A vibrator shaft changes its force when it reverses: a loose weight swings over, and either adds to the shaft's fixed weight or works against it. Design the loose weight whose stop lies on the right.

- Datum: the shaft's axis and the end face of the fixed weight.
- Journal: 45 mm across, 23 mm long, beginning at that face. It ends at a gear's flat face on one shaft, and at a thrust washer of 52 mm on the other.
- Fixed weight: a half disc of 72 mm radius below the axis. Its flat top, level with the axis, is the stop on both sides.
- Swing between the stops: 160°.
- Unbalance: 0.03 kg m, within a tenth.
- The housing leaves a radius of 80 mm free. A second shaft with the same weights turns 150 mm away, so each must stay under 75 mm.
- Speed 2,520 rpm, splash oil, a knock at each reversal.
- 800 a year.

Mass, bearing and stop fit in one ductile iron casting. The iron bears the knocks and runs on a steel or iron journal in oil. At 800 a year a sand pattern pays, and only the bore and the hub's faces are machined.

The body is a half disc of 72 mm radius plus the tab's 20°, 20.4 mm thick. With the hub's counterweight taken off, it gives 2/3 x (72³ - 34³) x 20.4 x 7.1e-6 = 32 kg mm. At full speed that is 0.032 x 264² = 2.2 kN on the journal, or 2.2 MPa.

The hub is 22.4 mm long, so 0.3 mm is free at each end, and the bore is 45.1 mm. It stands 1 mm proud of the disc on both sides, so only the hub rubs.

A tab reaches 15.7 mm over the fixed weight's flat top, between radii of 46 and 70 mm, where a knock has a long lever. It spans 20°, which leaves the 160° of swing. The cast walls have 1.5° of draft.

The part in build123d (millimetres):

```python
"""Right weight. z = 0 is the hub's end face, 0.3 mm off the fixed weight's; the tab points to -z, over the fixed weight."""

from math import atan2, cos, radians, sin, tan
from build123d import *

CAST_DRAFT = 1.5
WEIGHT_R = 72
JOURNAL = (45, 23)
LOOSE_PLAY, LOOSE_BORE, LOOSE_HUB_D, LOOSE_STEP, TAB_ANGLE, TAB_R, TAB_H = 0.3, 45.1, 64, 1, 20, 46, 16


def sind(angle):
    return sin(radians(angle))


def cosd(angle):
    return cos(radians(angle))


def tand(angle):
    return tan(radians(angle))


def polar(r, angle):
    return r * cosd(angle), r * sind(angle)


def outline(points, inset=0):
    """A face through (x, y) or (x, y, corner radius), counter-clockwise; inset moves all its edges inward."""
    tips = [Vector(p[0], p[1]) for p in points]
    edges, ends = [], []
    for k, tip in enumerate(tips):
        a, b = (tip - tips[k - 1]).normalized(), (tips[(k + 1) % len(tips)] - tip).normalized()
        turn = atan2(a.cross(b).Z, a.dot(b))
        inward = Vector(-a.Y - b.Y, a.X + b.X).normalized()
        tip += inward * (inset / cos(turn / 2))
        way = 1 if turn > 0 else -1
        r = max(points[k][2] - way * inset, 0) if len(points[k]) > 2 else 0
        back = r * tan(abs(turn) / 2)
        ends.append((tip - a * back, tip + b * back))
        if back > 1e-6:
            edges.append(Edge.make_three_point_arc(ends[-1][0], tip + inward * (way * r * (1 / cos(turn / 2) - 1)), ends[-1][1]))
    edges += [Edge.make_line(ends[k - 1][1], ends[k][0]) for k in range(len(ends)) if (ends[k - 1][1] - ends[k][0]).length > 1e-6]
    face = Face(Wire(edges))
    return face if face.normal_at().Z > 0 else -face


def spin(points, plane=Plane.XY, mode=Mode.ADD):
    """Revolves a section (radius, height) about the plane's normal."""
    add(plane.location * Solid.revolve(Plane.XZ * outline(points), 360, Axis.Z), mode=mode)


def drafted(section, z0, z1, hollow=False):
    """A cast wall from z0 to z1, which narrows away from z0; section gives its outline for an inset."""
    ends = [Plane.XY.offset(z) * section(inset) for z, inset in ((z0, 0), (z1, abs(z1 - z0) * tand(CAST_DRAFT)))]
    add(Solid.make_loft([face.outer_wire() for face in ends], ruled=True), mode=Mode.SUBTRACT if hollow else Mode.ADD)


LOOSE_WIDTH = JOURNAL[1] - 2 * LOOSE_PLAY


def loose_casting(hand, stock=0):
    """A loose weight as cast, with its tab on the right (1) or left (-1). The stock lies on the hub's faces."""
    width = LOOSE_WIDTH

    def plate(inset):
        with BuildSketch(mode=Mode.PRIVATE) as sketch:
            add(Face(Wire.make_circle(WEIGHT_R - inset)), rotation=90)
            add(outline([(-100, -100), (100, -100), polar(100, TAB_ANGLE), (0, 0), (-100, 0)], inset), mode=Mode.INTERSECT)
            add(Face(Wire.make_circle(LOOSE_HUB_D / 2 + 2 - inset)), rotation=-90)
        return sketch.face()

    def tab(inset):
        return outline([(TAB_R, 0, 2), (WEIGHT_R - 2, 0, 2), (*polar(WEIGHT_R - 2, TAB_ANGLE), 2), (*polar(TAB_R, TAB_ANGLE), 2)], inset)

    with BuildPart(mode=Mode.PRIVATE) as casting:
        drafted(plate, LOOSE_STEP, width - LOOSE_STEP)
        drafted(tab, LOOSE_STEP, -TAB_H)
        r = LOOSE_HUB_D / 2
        spin([(0, -stock), (r - stock / 10 - 0.1, -stock), (r, LOOSE_STEP), (r, width - LOOSE_STEP), (r - stock / 10 - 0.1, width + stock), (0, width + stock)])
        if hand < 0:
            mirror(about=Plane.YZ, mode=Mode.REPLACE)
    return casting.part


hand = 1

with BuildPart() as weight:
    add(loose_casting(hand))
    Cylinder(LOOSE_BORE / 2, 4 * JOURNAL[1], mode=Mode.SUBTRACT)

result = weight.part
```
